- Two deck sheets meet over an electrics hull, and something must support both edges and the seal under the gap.
- Datum: the middle of the seam, on the sheets' underside.
- It spans between two hull rails whose inner faces are 440 apart, and is welded to them.
- On it lie a foam seal squeezed to 2 mm and ten washers, 20 mm across and 2 mm thick, in two rows 16 mm before and behind the seam. The sheets bear on the washers.
- One M8 screw from above holds the rear sheet, 16 mm behind the seam at mid-span. There is no access from below once the deck is on.
- Load: 150 kg set down hard at mid-span, taken as 3 kN.
- Yearly need: 120.

The washers set the width. Two rows at 16 mm, each washer 20 mm across, cover 52 mm. A 60 x 30 tube with 3 mm corners has 54 mm of flat; a 50 mm one would leave the washers hanging over its rounded edges.

It is S235 tube with a 2 mm wall, sawn to 440 mm to fit between the rails. As a simply supported beam it sees 3 kN × 440 / 4 = 330 N m. At mid-span, with the screw's hole taken out of the top wall, that is about 112 MPa, half of yield.

The hole is 11 mm, countersunk to 13, for a closed rivet nut that sits flush under its washer and lets no water into the tube.

The part in CadQuery (millimetres):

```python
"""Seam bar. The origin is the tube's middle, 17 mm below the datum; x runs along the bar, y forward, z up."""

import cadquery as cq

SEAM_SCREW = 16
TUBE = 30
TUBE_WALL = 2
TUBE_R = 3
SEAM_BAR_W = 60
RAIL_X = 235
CROSS_BAR_L = 2 * RAIL_X - TUBE
RIVET_NUT_HOLE, RIVET_NUT_HEAD = 11, 13  # M8, closed end, countersunk flush
SEAM_BAR_NUTS = [(0, -SEAM_SCREW)]
length = CROSS_BAR_L
width = SEAM_BAR_W
height = TUBE
wall = TUBE_WALL
radius = TUBE_R
nuts = SEAM_BAR_NUTS

bore = (
    cq.Workplane("XY")
    .box(length, width - 2 * wall, height - 2 * wall)
    .edges("|X")
    .fillet(radius - wall)
)

result = (
    cq.Workplane("XY")
    .box(length, width, height)
    .edges("|X")
    .fillet(radius)
    .cut(bore)
    .copyWorkplane(cq.Workplane("XY", origin=(0, 0, height / 2)))
    .pushPoints(nuts)
    .cskHole(RIVET_NUT_HOLE, RIVET_NUT_HEAD, 90, depth=2 * wall)
)
```
